This deck closes the cabinet under a turning rack, 480 mm across, of acid-filled glass tubes. It must hold the 300 mL of a broken tube, drain it, and keep it off the bearings below.

Datum: the rack's spindle axis, at the top of the steel frame. The deck covers x -306 to +260 and y ±290 mm. M5 threads in the frame are at x -292.3 and +251, y ±200, with 0.5 mm of error.

The 30 mm spindle carries a V-ring whose lip runs on a face 6 mm above the frame. A 110 mm hub turns 14 mm above the frame; the ends of four M5 screws stand out 2 mm below it, 49 mm from the axis. At x +205 a 46 mm bush comes up from below, with an O-ring 2.3 mm above the frame. Its open top, 5 mm above the frame, is the drain.

A clear hood wall, 5 mm thick, stands on the deck, its outside at x -282 and y ±268.5. One per machine, 120 a year.

Acid, alkali and a wide shallow basin point to polypropylene plate, routed. The plate is 12 mm thick, which leaves 2 mm under the hub.

The basin is 504 mm across. Its floor falls 1.4% from all sides to the bush, where it is 7 mm deep and level with the drain, so it runs empty. At the far side it is still about 1 mm deep. It holds roughly 0.75 L, two and a half times a broken tube.

A 76 mm collar is left standing at full height round the spindle, under the hub's overhang and inside the ring of screw ends. Inside it a 46 mm seat, 6 mm deep, gives the V-ring its running face, and the spindle passes a 33 mm hole.

The bush hole is 46.3 mm, with a 1 mm cone underneath to lead the O-ring in. That cone is the only cut from below. A groove 6 mm wide and 5 deep holds the hood. The 6.6 mm screw holes allow for the frame's error, and counterbores sink the heads.

The model, in OpenSCAD:

```openscad
// Deck. x counts from the cabinet's middle, so the spindle axis stands at x = -154; z = 0 is the top of the frame.

$fn = 96;
eps = 0.01;

OVERSIZE_5 = 6.6;  // takes up the welded frame's tolerance
HALF_W = 460;
HALF_D = 290;
SKIN = 1.2;
CORNER = 12;
DECK_T = 12;
HOUSING_X = 107;
TUBE = 25;
FRAME_X = HALF_W - SKIN - TUBE / 2;
FRAME_Y = 255.5;
BEARERS_X = [-240, 97];
RAIL_SCREW_Y = 200;
PANE = 5;
HOOD_X = -436;
GROOVE = 6;
GROOVE_DEEP = 5;
BLOCK = 16;
HOOD_Y = FRAME_Y + BLOCK / 2 + PANE;
CX = -154;
TUBE_CIRCLE = 205;
BASIN_D = 504;
BASIN_DEEP = 7;      // the basin's depth at its outlet
BASIN_FALL = 0.014;  // its floor's fall toward the outlet
SPINDLE_COLLAR = 76;
V_RING_H = 6;
SEAL_D = 30;
LX = CX + TUBE_CIRCLE;
BUSH_D = 46;

DECK_END = HOUSING_X - 1;
DECK_SCREWS = [for (x = [-FRAME_X, BEARERS_X[1]], s = [-1, 1]) [x, s * RAIL_SCREW_Y]];
SPINDLE_HOLE = SEAL_D + 3;
V_RING_SEAT = 46;
BUSH_HOLE = BUSH_D + 0.3;
BUSH_LEAD_IN = 1;
DECK_COUNTERBORE = [11, 5];  // diameter, depth


// Holes that go down from the deck's top.
module drill(points, d, depth) {
    for (p = points)
        translate([p[0], p[1], DECK_T - depth])
            cylinder(d = d, h = depth + eps);
}

// Hollows a plan out from high down to a floor that falls all round to an outlet at low.
module hollow(outlet, outlet_d, low, high, fall) {
    h = high - low + eps;
    intersection() {
        translate([outlet[0], outlet[1], low])
            cylinder(r1 = outlet_d / 2, r2 = outlet_d / 2 + h / fall, h = h, $fn = 360);
        translate([0, 0, low - eps])
            linear_extrude(h + 2 * eps)
                children();
    }
}

// The plan inside the hood, grown by that much; it runs out past the deck's end.
module hood_inside(grow) {
    r = PANE + grow;
    y = HOOD_Y - 2 * PANE;
    hull() {
        for (s = [-1, 1])
            translate([HOOD_X + 2 * PANE, s * y])
                circle(r);
        translate([DECK_END, -y - r])
            square([eps, 2 * (y + r)]);
    }
}

// The hood's wall in plan, wider by that much on each side.
module hood_section(wider) {
    difference() {
        hood_inside(PANE + wider);
        hood_inside(-wider);
    }
}

module deck_outline() {
    hull() {
        translate([-HALF_W + CORNER, -HALF_D + CORNER])
            circle(CORNER);
        translate([-HALF_W + 2 * SKIN, HALF_D - 2 * SKIN])
            circle(2 * SKIN);
        translate([0, -HALF_D])
            square([DECK_END, 2 * HALF_D]);
    }
}

// The spill basin; a collar stands round the spindle.
module basin_outline() {
    translate([CX, 0])
        difference() {
            circle(d = BASIN_D, $fn = 360);
            circle(d = SPINDLE_COLLAR);
        }
}


difference() {
    linear_extrude(DECK_T)
        deck_outline();

    // it runs empty into the rod bush
    hollow([LX, 0], BUSH_D, DECK_T - BASIN_DEEP, DECK_T, BASIN_FALL)
        basin_outline();

    translate([0, 0, DECK_T - GROOVE_DEEP])
        linear_extrude(GROOVE_DEEP + eps)
            hood_section((GROOVE - PANE) / 2);

    drill([[CX, 0]], V_RING_SEAT, V_RING_H);
    drill([[CX, 0]], SPINDLE_HOLE, DECK_T + eps);
    drill([[LX, 0]], BUSH_HOLE, DECK_T + eps);

    // leads the O-ring in
    translate([LX, 0, -eps])
        cylinder(r1 = BUSH_HOLE / 2 + BUSH_LEAD_IN + eps, r2 = BUSH_HOLE / 2 - eps, h = BUSH_LEAD_IN + 2 * eps);

    drill(DECK_SCREWS, OVERSIZE_5, DECK_T + eps);
    drill(DECK_SCREWS, DECK_COUNTERBORE[0], DECK_COUNTERBORE[1]);
}
```
